Wanted: the piston for a pneumatic rack drive. Each drive has two, facing each other with one rack loose between them, so we need 600 a year.

Positions are from the cylinder's axis.

- Cylinder: honed and anodised aluminium, 63 mm bore. Bare metal must not rub on it.
- Rack: its flat steel end reaches from 5.75 mm below the axis to 14.05 mm above, and 10 mm to each side. The piston only pushes it, and isn't joined to it.
- Stroke: 40 mm, ending on a rubber ring of 44 mm bore in the cylinder's end.
- Bought rings to be carried: one O-ring 57 × 3.5 mm; two split guide rings of 60 mm bore, 62.9 mm outside and 5.6 mm wide.
- Air: 4 bar in use, 7 bar at most, which gives 2.18 kN.
- Length: up to 35 mm; the rack is cut to suit.
- It should not be possible to fit it the wrong way round.

With no rod to guide it, the piston has to keep itself straight in the bore. It is a plain disc turned from 6061 aluminium, with three grooves.

- **Guidance:** the two guide rings sit near the ends, 18.2 mm apart between centres. The body is 62.5 mm across, so the rings stand 0.2 mm proud and keep metal off the bore.
- **Seal:** the groove's floor is 57 mm across. It leaves the 3.5 mm cord (63 − 57) / 2 = 3 mm, a squeeze of 14%. The groove is 4.5 mm wide, so the cord has room to spread.
- **Length:** three grooves, two lands of 3.95 mm between them and 3 mm at each end add up to 30 mm.
- **Faces:** both are flat and whole. One pushes the rack with 2,182 / (20 × 19.8) = 5.5 MPa, which aluminium bears easily; the other lands on the rubber ring.

The grooves are symmetrical, so either end may go in first.

The part in CadQuery (millimetres):

```python
"""Piston. It floats: the air keeps it against the rack's end, and it finds its own line in the bore."""

import cadquery as cq

PISTON_D, PISTON_L = 62.5, 30
PISTON_RING, PISTON_GROOVE = (57, 3.5), (12.75, 17.25)  # bore and cord; from and to
BAND, BAND_GROOVES = (60, 62.9, 5.6), [(3, 8.8), (21.2, 27)]  # guide rings: bore, outside and width; from and to

result = cq.Workplane("XY").circle(PISTON_D / 2).extrude(PISTON_L)

for root, (start, end) in *[(BAND[0], span) for span in BAND_GROOVES], (PISTON_RING[0], PISTON_GROOVE):
    groove = (
        cq.Workplane("XY")
        .workplane(offset=start)
        .circle(PISTON_D / 2 + 1)
        .circle(root / 2)
        .extrude(end - start)
    )
    result = result.cut(groove)
```
